- The shaft carries a robot's upper arm between two cheeks and takes the drive from an actuator at one end.
- Positions run from the arm's middle plane, minus toward the actuator.
- Arm hub: bore 72 mm, 178 mm long. A shrink disc sits on each end of it, from 56 to 88 mm out, rated at 4,600 N·m.
- Bearings: 70 × 110 × 25 mm, outer faces at ±166.
- The actuator's rotor enters from the minus end and reaches −52. Its spline has module 1.25, 42 teeth, 25° and a 55 mm tip diameter, with full teeth from −92.
- No play is allowed between rotor and arm.
- Torque: 3,120 N·m at most.
- Yearly need: 12.

One shrink disc can do two jobs if the spline lies under it: it clamps the hub on the shaft and closes the shaft on the rotor's teeth. So I put the teeth there and keep the wall over them to 8.4 mm. In that section 3,120 N·m gives about 65 MPa of shear, which suits 42CrMo4.

A broach has to pass right through, so the shaft is hollow. The toothed length runs from −91 to +52. Beyond it on both sides the bore opens to 56 mm, which lets the rotor's 55 mm spline in. Under the far disc the bore is plain, ready for a plug that stops the disc from crushing it.

Outside, the middle is 71.96 mm to slide into the hub, and ends 0.5 mm short of it at each side. The journals are ground to 70.02 mm for a tight fit in the bearings. Overall length is 332 mm.

The model, in build123d:

```python
"""Shoulder shaft."""

import math
from typing import NamedTuple
from build123d import *

UP = (0, 0, 1)


class RotarySeal(NamedTuple):
    """A hard, low-friction cap that slides on the shaft, over an O-ring that stands still, in an ISO 7425-2 groove."""

    width: float
    depth: float
    cap: float
    cord: float


LIGHT_SEAL, HEAVY_SEAL = RotarySeal(2.2, 2.45, 1, 1.78), RotarySeal(3.2, 3.75, 1.6, 2.62)
PRESS_FIT = 0.02  # m6 on a journal, N7 in a seat


class Bearing(NamedTuple):
    name: str
    bore: float
    outside: float
    width: float
    grams: float
    cage: float = 0  # how far a tapered bearing's cage stands out past the back of its cup
    room: float = 1  # left free on that side

    journal = property(lambda b: b.bore + PRESS_FIT)
    seat = property(lambda b: b.outside - PRESS_FIT)


NCF2914 = Bearing("cylindrical roller bearing NCF 2914, 70 x 100 x 19", 70, 100, 19, 480)
T32014 = Bearing("tapered roller bearing 32014, 70 x 110 x 25", 70, 110, 25, 840, 2, 5)


class Splines(NamedTuple):
    """An involute spline."""

    module: float
    teeth: int
    tight: float  # interference on each flank

    def radius(self, addendum):
        return self.module * (self.teeth / 2 + addendum)

    tip = property(lambda s: s.radius(1))
    root = property(lambda s: s.radius(-1.25))
    neck = property(lambda s: s.root - 0.25)  # where the hob runs out
    bore = property(lambda s: s.radius(-0.75))  # of the hub before it is broached


SPLINE_ANGLE, TIP_PLAY = 25, 0.1  # the hobs have 25 degrees, not the 30 of ISO 4156
SHOULDER_SPLINE = Splines(1.25, 42, 0)
SHRINK_WIDTH = 32


def polar(radius, angle, *z):
    return (radius * math.cos(math.radians(angle)), radius * math.sin(math.radians(angle)), *z)


def outline(corners):
    """A face through corners (x, y) or (x, y, size): a positive size rounds that corner, a negative one chamfers it."""
    runs = []
    for before, corner, after in zip(corners[-1:] + corners[:-1], corners, corners[1:] + corners[:1]):
        at, size = Vector(corner[:2]), corner[2] if len(corner) > 2 else 0
        back, on = (Vector(before[:2]) - at).normalized(), (Vector(after[:2]) - at).normalized()
        half = math.radians(back.get_angle(on)) / 2
        leg = size / math.tan(half) if size > 0 else -size
        crown = at + (back + on).normalized() * (size / math.sin(half) - size) if size > 0 else None
        runs.append((at + back * leg, crown, at + on * leg))
    with BuildSketch() as sketch:
        with BuildLine():
            for (start, crown, end), (following, _, _) in zip(runs, runs[1:] + runs[:1]):
                if crown is not None:
                    ThreePointArc(start, crown, end)
                elif (end - start).length > 1e-6:
                    Line(start, end)
                if (following - end).length > 1e-6:
                    Line(end, following)
        make_face()
    return sketch.sketch


def section(profile):
    """The half section (radius, z) of a turned piece."""
    return Plane.XZ * outline(profile)


def spline_outline(spline, hub=False):
    """The section of a splined shaft, a tooth on +x, or of the hole in its hub."""
    pitch = spline.radius(0)
    base = pitch * math.cos(math.radians(SPLINE_ANGLE))
    low, high = (spline.bore, spline.tip + TIP_PLAY) if hub else (spline.root, spline.tip)

    def half_tooth(r):
        involute = [math.tan(a) - a for a in (math.radians(SPLINE_ANGLE), math.acos(base / max(r, base)))]
        return math.degrees(math.pi / 2 / spline.teeth + involute[0] - involute[1] - hub * spline.tight / base)

    radii, step = (low, (low + high) / 2, high), 360 / spline.teeth
    with BuildSketch() as sketch:
        with BuildLine():
            for k in range(spline.teeth):
                ThreePointArc(*[polar(r, k * step - half_tooth(r)) for r in radii])
                Line(polar(high, k * step - half_tooth(high)), polar(high, k * step + half_tooth(high)))
                ThreePointArc(*[polar(r, k * step + half_tooth(r)) for r in radii[::-1]])
                Line(polar(low, k * step + half_tooth(low)), polar(low, (k + 1) * step - half_tooth(low)))
        make_face()
    return sketch.sketch


class Unit(NamedTuple):
    """A single-vane actuator about z, its middle at z = 0 and its barrier on +x."""

    bore: float
    hub: float
    width: float
    stator: float  # half the stator's length; the end plates' spigots fill it down to the width
    flange: float
    outside: float
    bolt_circle: float
    bearing: Bearing
    cord: float
    seal: float  # square section of the frames that seal vane and barrier
    vane: float  # its thickness
    floor: float  # of its pocket in the rotor, from the axis
    corner: float  # of that pocket
    vane_screw: tuple  # size, length, distance of the two rows from the seal, places along the axis
    barrier: float  # half its width
    dowel: tuple  # diameter, length, x, y
    travel: float  # each way, until the vane meets the barrier
    cover: tuple = ()  # a wrist unit's end plate: number of screws, angle of the first, their length, angle of the dowel
    boss: float = 0  # pilot on each end plate
    rotary: RotarySeal = LIGHT_SEAL

    face = property(lambda u: u.stator + u.flange)
    shoulder = property(lambda u: u.face + u.boss - u.bearing.width - (T32014.room if u.boss else 0))
    land = property(lambda u: u.shoulder - u.bearing.room)  # the plate is relieved under the bearing's inner ring and cage
    corner_floor = property(lambda u: u.width / 2 + CORNER_SEAL[1])
    running_width = property(lambda u: u.width - 2 * SIDE_PLAY)  # of vane and barrier
    groove_width = property(lambda u: 1.25 * u.seal)
    groove_depth = property(lambda u: (1 - SEAL_SQUEEZE) * u.seal)  # from the face that the seal presses on

    def torque(self, mpa):
        return round(mpa * self.width * (self.bore**2 - self.hub**2) / 8000)


LARGE = Unit(180, 80, 60, 40, 30, 230, 215, NCF2914, 3, 3, 54, 20, 5.5, (10, 60, 16.5, (-19, 0, 19)), 28, (12, 80, 66, 16), 130, boss=4, rotary=HEAVY_SEAL)
SIDE_PLAY = 0.1
SEAT_PLAY = 0.04
SEAL_SQUEEZE = 0.1
CORNER_SEAL = (2, 2.5)


def lower(corners):
    return [(c[0], -c[1], *c[2:]) for c in reversed(corners)]


END_GAP = 0.5
NECK_RAMP = 8
SHOULDER_TEETH = (140, 188)
CHEEK_OUT = 170
ARM_HUB_LENGTH = 178
SHAFT_D = 72
ARM_HUB_SHOULDER = ARM_HUB_LENGTH / 2 - SHRINK_WIDTH - 1  # a shrink disc clamps each of its noses on the shaft
SHAFT_HALF = CHEEK_OUT - LARGE.boss
SHAFT_BORE = 56
SHAFT_TEETH = (SHOULDER_TEETH[0] + NECK_RAMP - LARGE.face - CHEEK_OUT + 1, ARM_HUB_SHOULDER - 4)
SHAFT_END = [((SHAFT_D - SEAT_PLAY) / 2, ARM_HUB_LENGTH / 2 - END_GAP, -0.5), (T32014.journal / 2, ARM_HUB_LENGTH / 2 - END_GAP), (T32014.journal / 2, SHAFT_HALF, -1), (SHAFT_BORE / 2, SHAFT_HALF, -1)]
SHAFT_PROFILE = [*lower(SHAFT_END), *SHAFT_END, (SHAFT_BORE / 2, SHAFT_TEETH[1]), (SHOULDER_SPLINE.bore, SHAFT_TEETH[1]), (SHOULDER_SPLINE.bore, SHAFT_TEETH[0], -1), (SHAFT_BORE / 2, SHAFT_TEETH[0])]

with BuildPart() as shaft:
    revolve(section(SHAFT_PROFILE), Axis.Z)
    extrude(Pos(0, 0, SHAFT_TEETH[0]) * spline_outline(SHOULDER_SPLINE, hub=True), SHAFT_TEETH[1] - SHAFT_TEETH[0], dir=UP, mode=Mode.SUBTRACT)

result = shaft.part
```
